- Holds an emergency stop station under the edge of a rail cart's steel deck, facing outward.
- Datum: the deck's underside. The station's centre is 184 below it.
- The station's back is 68 x 68, upright. Two M4 x 12 screws pass through its 4 thick floor, at 20 up and 27 to the left of the centre, seen from outside the cart, and at the opposite point.
- Both cable entries face the cart's middle, so one station is turned half round against the other.
- The deck's side channel starts 36 outboard of the station's back; stay inboard of it.
- People hit the button in a hurry, by hand or foot: take 500 N straight in.
- 80 needed yearly.

A hard blow must not bend the mounting, so I treat it as a cantilever from the deck. 500 N at 184 makes 92 N m. A strip 68 wide in 12.7 S235 has a modulus of 68 x 12.7² / 6 = 1,830 mm³, so it sees 50 MPa and gives by less than half a millimetre.

The strip is as wide as the station and ends level with it, 218 long in all. Its top edge is welded to the deck. It is flat, so laser cutting makes the whole outline.

The thickness also does away with nuts. The screws reach 8 into the plate, so two M4 threads are enough. They lie opposite each other about the station's centre, and the same plate therefore takes the station either way up.

The part in build123d (millimetres):

```python
"""Stop plate. Hangs a stop station from the deck; +x is up and +z faces out of the cart.

The origin is at the station's centre, midway through the plate; the deck's underside is at x = UNDER - STOP_Z.
"""

from build123d import *

DECK_H = 600
DECK_T = 15.88
PLATE = 12.7
WHEEL_FLANGE_H = 25
STOP_Z = 425
STATION = 68
STATION_SCREWS = [(-20, -27), (20, 27)]
RAIL_Z = WHEEL_FLANGE_H
DECK_Z = RAIL_Z + DECK_H
UNDER = DECK_Z - DECK_T


def oblong(x0, x1, y0, y1):
    return [(x0, y0), (x1, y0), (x1, y1), (x0, y1)]


corners = oblong(-STATION / 2, UNDER - STOP_Z, -STATION / 2, STATION / 2)
thickness = PLATE
holes = [(x, y, 4) for x, y in STATION_SCREWS]
notches = ()
rounds = ()

with BuildPart() as part:
    with BuildSketch() as outline:
        Polygon(*corners, align=None)
        for x, y, r in rounds:
            fillet(outline.vertices().sort_by_distance((x, y, 0))[0], r)
        for x, y, w, h in notches:
            with Locations((x, y)):
                Rectangle(w, h, mode=Mode.SUBTRACT)
        for x, y, d in holes:
            with Locations((x, y)):
                Circle(d / 2, mode=Mode.SUBTRACT)
    extrude(amount=thickness / 2, both=True)

result = part.part
```
